Housing for the power socket on the side of a servo motor. Measure from the centre of its seat on the motor frame.

- Seat: flat bare aluminium, 50 mm along the motor and 70 mm across; M4 threads at ±12 along and ±27 across.
- Under the box: a cable opening, 15 mm along and 20 mm across, centred 10 mm rearward, and an earth screw 3 mm forward and 12 mm to one side.
- Socket: flange 38 mm square, M3 screws on a 29.4 mm square, body 29 mm, solder cups reaching 12 mm inward. Its flange may stand at most 45 mm from the seat.
- Four leads about 75 mm long must fold up inside.
- Socket shell, box and frame must be joined electrically by metal contact.
- Splash-proof to IP54. 3,000 a year.

The box has to seal and conduct at the same joints, so each joint has separate places for rubber and for metal. It is die cast in A380, with foot and top milled and the contact faces kept free of paint.

Four small lands round the M4 holes touch the frame. Between them the foot is recessed by 0.8 mm for a 1 mm gasket, so the screws tighten metal on metal and the rubber is squeezed by a set amount. On top, a counterbore 34.6 mm wide and 1.5 mm deep takes an O-ring inside the flange's bare seat.

The body is 43 mm square to suit the socket and 31 mm high. That leaves a room 38 mm square and 26 mm deep. The solder cups reach 7 mm into it, so the folded leads have 19 mm below them. The top is 5 mm thick for the M3 threads. These run through into the room outside the O-ring, so the screws rely on thread lock, and the joint needs a water test.

The part in build123d (millimetres):

```python
"""Connector box.

z = 0 is the foot's recessed face, so the seat on the motor frame lies at z = -0.8. X runs across the motor, Y along it, and +Z outward.
"""

from functools import cache
from math import radians, tan
from build123d import *

STOCK = 0.6                     # machining stock on pressure die castings
DRAFT = tan(radians(1))
CLEAR = {3: 3.4, 4: 4.5, 5: 5.5, 6: 6.6, 8: 9}
GASKET = 0.8
BOX_SCREW_ALONG = 12
BOX_SCREW_ACROSS = 27
COVER_WALL = 2.5
FOOT_T = 4
BOX_RECESS_W = 46
LAND_D = 9
SOCKET_WALL = 5
BOX_SIDE, BOX_H, BOX_FOOT = 43, 31, 64
SOCKET_PITCH = 29.4
SOCKET_HOLE = 30
SOCKET_GLAND_D = 34.6
SOCKET_GLAND_DEPTH = 1.5


def square_of(a, b):
    return [(i * a, j * b) for i, j in ((1, 1), (-1, 1), (-1, -1), (1, -1))]


def rounded(length, width, radius, z, x=0):
    with BuildSketch(Plane.XY.offset(z)) as sketch:
        with Locations((x, 0)):
            RectangleRounded(length, width, radius)
    return sketch.sketch


def cast_land():
    """Stands a gasket's thickness under a foot."""
    return Solid.make_cone(LAND_D / 2, LAND_D / 2 - 0.2, GASKET, Plane((0, 0, -STOCK), z_dir=(0, 0, -1)))


SOCKET_SCREWS = square_of(SOCKET_PITCH / 2, SOCKET_PITCH / 2)
BOX_HOLES = square_of(BOX_SCREW_ACROSS, BOX_SCREW_ALONG)
BOX_ROOM = BOX_SIDE - 2 * COVER_WALL


@cache
def box_casting():
    lean, top, ceiling = 2 * DRAFT * BOX_H, BOX_H + STOCK, BOX_H - SOCKET_WALL
    with BuildPart() as casting:
        loft([rounded(BOX_SIDE, BOX_SIDE, 4, 0), rounded(BOX_SIDE - lean, BOX_SIDE - lean, 4, top)], ruled=True)
        loft([rounded(BOX_FOOT, BOX_SIDE + 3, 4, -STOCK), rounded(BOX_FOOT - 0.3, BOX_SIDE + 2.7, 4, FOOT_T)], ruled=True)
        fillet([e for e in casting.edges().filter_by_position(Axis.Z, FOOT_T, FOOT_T) if max(abs(e.center().X), abs(e.center().Y)) < BOX_SIDE / 2], 0.8)
        with Locations(*BOX_HOLES):
            add(cast_land())
        room = loft([rounded(BOX_ROOM, BOX_ROOM, 3, -STOCK), rounded(BOX_ROOM - 1.6 * lean, BOX_ROOM - 1.6 * lean, 3, ceiling)], ruled=True, mode=Mode.PRIVATE)
        add(room.fillet(1, room.edges().group_by(Axis.Z)[-1]), mode=Mode.SUBTRACT)
        with Locations((0, 0, ceiling - 1)):
            Cone(SOCKET_HOLE / 2 + 0.35, SOCKET_HOLE / 2, top - ceiling + 1, align=(Align.CENTER, Align.CENTER, Align.MIN), mode=Mode.SUBTRACT)
    return casting.part


with BuildPart() as box:
    add(box_casting())
    split(bisect_by=Plane.XY.offset(BOX_H), keep=Keep.BOTTOM)
    split(bisect_by=Plane.XY.offset(-GASKET))
    Box(BOX_RECESS_W, BOX_FOOT, GASKET, align=(Align.CENTER, Align.CENTER, Align.MAX), mode=Mode.SUBTRACT)
    with Locations(*BOX_HOLES):
        Hole(CLEAR[4] / 2)
    with Locations((0, 0, BOX_H)):
        Hole(SOCKET_GLAND_D / 2, SOCKET_GLAND_DEPTH)
    with Locations(*[(*p, BOX_H) for p in SOCKET_SCREWS]):
        Hole(1.5, SOCKET_WALL + 1)

result = box.part
```
